Linen on a shelved cart has to stay clean on its way, and this part closes the cover's rear face. The cover's top and sides are one band, 734 mm wide outside and 1,621 mm above the floor at its top, with upper corners of 142 mm radius; its lower hem is at z = 502. A zipped binding tape joins the two, so that the panel opens for loading. Behind it, seen from the rear, a brake release lever moves between about 275 and 333 mm left of centre, from z = 932 to 1,060. Staff must be able to squeeze it with the cover closed. It must be washable; 200 a year.

Its edge has to match the band all round, so the panel is a flat blank, 734 mm wide and 1,119 mm high, with the band's 142 mm corner radius. It needs no darts or folds. The 1 mm fabric can be washed and is light enough to fold aside once unzipped.

For the brake lever I cut an opening 120 mm wide and 160 mm high, from 225 to 345 mm left of centre and from z = 920 to 1,080. It leaves more room inboard of the lever, where the hand comes in, than outboard. The 30 mm corner radii keep the cloth from tearing there. Left bare, this opening would let dust and hands reach the linen, so a flap of the same cloth hangs over it on the outside, 148 mm wide and 200 mm high, from 205 to 353 mm left of centre and from z = 900 to 1,100. It overlaps the opening by 20 mm, but by only 8 mm on the outboard side, where it stops 2 mm short of the binding, which covers the panel's outer 12 mm. It is sewn on along its top edge only, so that a hand can lift it, and it falls shut again by itself.

Laser cutting makes outline and opening in one pass, and the flap beside them, without a cutting die, which suits 200 a year. The flap is then sewn on, and after it the outer edge is sewn into the binding.

The part in FreeCAD (millimetres):

```python
"""Rear cover panel, drawn lying flat with its outside up: y is the height above the floor (the brief's z), and x runs from the middle to the right, seen from the rear."""

import FreeCAD as App
import Part
from FreeCAD import Vector

HAND_HOLE = (225, 345, 920, 1080)
HAND_FLAP = (205, 353, 900, 1100)  # it ends 2 mm short of the binding
FLAP_SEAM, FLAP_GAP = 10, 0.2  # below its seam the flap hangs free, which the gap shows
COVER_HALF = 367
COVER_LOW = 502
COVER_TOP = 1621
COVER_R = 142
CLOTH = 1


def block(x0, x1, y0, y1, z0, z1):
    return Part.makeBox(x1 - x0, y1 - y0, z1 - z0, Vector(x0, y0, z0))


def upright_edges(shape):
    middle = (shape.BoundBox.ZMin + shape.BoundBox.ZMax) / 2
    return [e for e in shape.Edges if abs(e.CenterOfMass.z - middle) < 0.01]


x0, x1, low, high = HAND_HOLE
flap_x0, flap_x1, flap_low, flap_high = HAND_FLAP

panel = block(-COVER_HALF, COVER_HALF, COVER_LOW, COVER_TOP, 0, CLOTH)
panel = panel.makeFillet(COVER_R, [e for e in upright_edges(panel) if e.CenterOfMass.y > COVER_TOP - 0.01])

hole = block(-x1, -x0, low, high, 0, CLOTH)
hole = hole.makeFillet(30, upright_edges(hole))
panel = panel.cut(hole)  # a hand reaches the brakes' release lever

seam = block(-flap_x1, -flap_x0, flap_high - FLAP_SEAM, flap_high, CLOTH, CLOTH + FLAP_GAP)  # the flap's seam, along its top edge only
flap = block(-flap_x1, -flap_x0, flap_low, flap_high, CLOTH + FLAP_GAP, 2 * CLOTH + FLAP_GAP)  # the flap keeps dust and hands off the linen

result = panel.multiFuse([seam, flap]).removeSplitter()
Part.show(result)
```
